A potentiometer 8 mm across must stay pressed up into its pocket in a vibrating servo, with about 10 N and without rattling. Take as datum its axis at the case face around the pocket's mouth: the potentiometer's back sits 0.4 above that face, and three solder lugs, 0.7 x 0.2 at 1.4 pitch, come down through it at y -2.0. Two M1.4 threads are open at x ±2.8, y -4.9. The surrounding room is 8.6 wide with a round end about the datum axis, a motor pocket 10.04 across is centred at y -11.1, and loose wires lie from 2.5 below the face. The yearly need is 3,000.

Both screws lie on one side of the potentiometer, so the part works as a leaf: held at one end and pressing with the other. PA6-GF30 is stiff enough for that, insulates the solder lugs, and moulds in a plain two-plate tool.

The leaf is 1.5 thick and 8.2 wide, which leaves 0.2 to the room's walls. Two pads 1.6 across stand at x ±2.4, y 1.5, beyond the lugs. They are 0.55 high over a gap of 0.4, so tightening the screws bends the leaf by 0.15. I estimate 12 N from that, to be tested. Pads put the force at known points; a flat plate would stop 0.4 short.

A window of 4.4 x 1.2 passes the three lugs, which span 3.5. The screw end is hollowed to stay 0.2 clear of the motor's pocket. All detail rises from a flat back, which is the parting face.

CAD program (OpenSCAD, mm):

```openscad
// Retainer, drawn in place in the case.
//
// The origin is the middle of the case's underside, z up; the brief's datum lies at y 5.5, z 9.8.

$fn = 96;
eps = 0.01;

EDGE = 0.2;
OUTPUT_Y = 5.5;
CHAMBER_Z = 9.8;
RETAINER_SCREW_X = 2.8;
RETAINER_SCREW_Y = 0.6;

// gear data, in teeth; here the gears only give the motor's place
MODULE = 0.3;
MOTOR_PINION = 8;
FIRST_WHEEL = 26;
THIRD_PINION = 9;
OUTPUT_WHEEL = 31;

function centres(pinion, wheel) = MODULE * (pinion + wheel) / 2;

CENTRE_Y = OUTPUT_Y - centres(THIRD_PINION, OUTPUT_WHEEL);
MOTOR_Y = CENTRE_Y - centres(MOTOR_PINION, FIRST_WHEEL);
MOTOR_D = 10;
GLUE_PLAY = 0.02; // a side round the motor
MOTOR_POCKET_D = MOTOR_D + 2 * GLUE_PLAY;
POT_H = 3.5;
POT_Z = 13.7;
POT_LUG_Y = 3.5;
RETAINER_T = 1.5;
RETAINER_W = 8.2;
RETAINER_END_Y = -0.9;
RETAINER_HOLE_D = 1.6;
RETAINER_WINDOW = [4.4, 1.2];

// two pads bear on the potentiometer's back and spring the retainer: 12 N
PAD_D = 1.6;
PAD_X = 2.4;
PAD_Y = 7;
PAD_SPRING = 0.15;

module slot(size) {
    hull()
        for (side = [-1, 1])
            translate([side * (size[0] - size[1]) / 2, 0])
                circle(d = size[1]);
}

module outline() {
    difference() {
        union() {
            translate([0, OUTPUT_Y])
                circle(d = RETAINER_W);
            translate([-RETAINER_W / 2, RETAINER_END_Y])
                square([RETAINER_W, OUTPUT_Y - RETAINER_END_Y]);
        }
        translate([0, MOTOR_Y]) // clears the motor
            circle(r = MOTOR_POCKET_D / 2 + EDGE);
        for (side = [-1, 1])
            translate([side * RETAINER_SCREW_X, RETAINER_SCREW_Y])
                circle(d = RETAINER_HOLE_D);
        translate([0, POT_LUG_Y]) // the potentiometer's lugs pass through
            slot(RETAINER_WINDOW);
    }
}

module retainer() {
    translate([0, 0, CHAMBER_Z - RETAINER_T])
        linear_extrude(height = RETAINER_T)
            outline();
    for (side = [-1, 1]) // pads
        translate([side * PAD_X, PAD_Y, CHAMBER_Z - eps])
            cylinder(d = PAD_D, h = POT_Z - POT_H - CHAMBER_Z + PAD_SPRING + eps);
}

retainer();
```
